Four of these guide the sliding bumper of a 65 kg indoor vehicle and end its stroke; 400 are needed a year.

Measured up from the base plate's top face:

- The plate is 6 mm thick, with an M6 thread on the part's axis. An M6 × 25 button-head screw comes from above.
- A plastic slide pad lies on the plate: 8 mm thick, bore 12.5 mm.
- On the pad slides a steel tongue, 5 mm thick, with a slot 12.6 mm wide. The part must keep the tongue from lifting off, and its side meets the slot's end after 24 mm.
- Vertical play over the tongue: 1 to 1.5 mm nominal, so that coating and tolerances can't jam it.
- Load: a hard shove of 500 N, sideways, on one part at the tongue's height.
- Dry, indoors, no lubrication.

Guide, hold-down and end stop fit in one flanged sleeve, clamped by its screw. It is turned from S235 bar, drilled and parted off in one set-up, then zinc plated.

The body is 12 mm in diameter, which leaves 0.6 mm in the slot. Its length sets the play: 8 mm of pad, 5 mm of tongue and 1.2 mm of air make 14.2 mm. Because the sleeve stands on the plate itself, tightening the screw can't pinch the tongue.

The flange is 20 mm wide and 3 mm thick, and covers 3.7 mm on each side of the slot. The 6.6 mm bore clears the M6 screw, of which 25 − 17.2 = 7.8 mm reaches the plate and fills its thread.

At 500 N the slot's end presses with 500 / (12 × 5) = 8.3 MPa, which mild steel takes easily. A 0.4 mm chamfer leads the sleeve into the pad.

The part in CadQuery (millimetres):

```python
"""Bumper sleeve."""

import cadquery as cq

ARM_T = 5
CLEAR = {3: 3.4, 4: 4.5, 5: 5.5, 6: 6.6, 8: 9, 10: 11}  # clearance holes
SLEEVE_D = 12
SLEEVE_FLANGE = 20
SLEEVE_FLANGE_T = 3
SLEEVE_PLAY = 1.2
SLIDE_PAD_T = 8


def turned(points):
    """Round piece, from the (diameter, z) corners of its half section."""
    section = cq.Workplane("XZ").polyline([(d / 2, z) for d, z in points]).close()
    return section.revolve(360, (0, 0), (0, 1))


SLEEVE_L = SLIDE_PAD_T + ARM_T + SLEEVE_PLAY


def sleeve_section():
    top = SLEEVE_L + SLEEVE_FLANGE_T
    return [(CLEAR[6], 0), (SLEEVE_D - 0.8, 0), (SLEEVE_D, 0.4), (SLEEVE_D, SLEEVE_L), (SLEEVE_FLANGE, SLEEVE_L), (SLEEVE_FLANGE, top), (CLEAR[6], top)]


result = turned(sleeve_section())
```
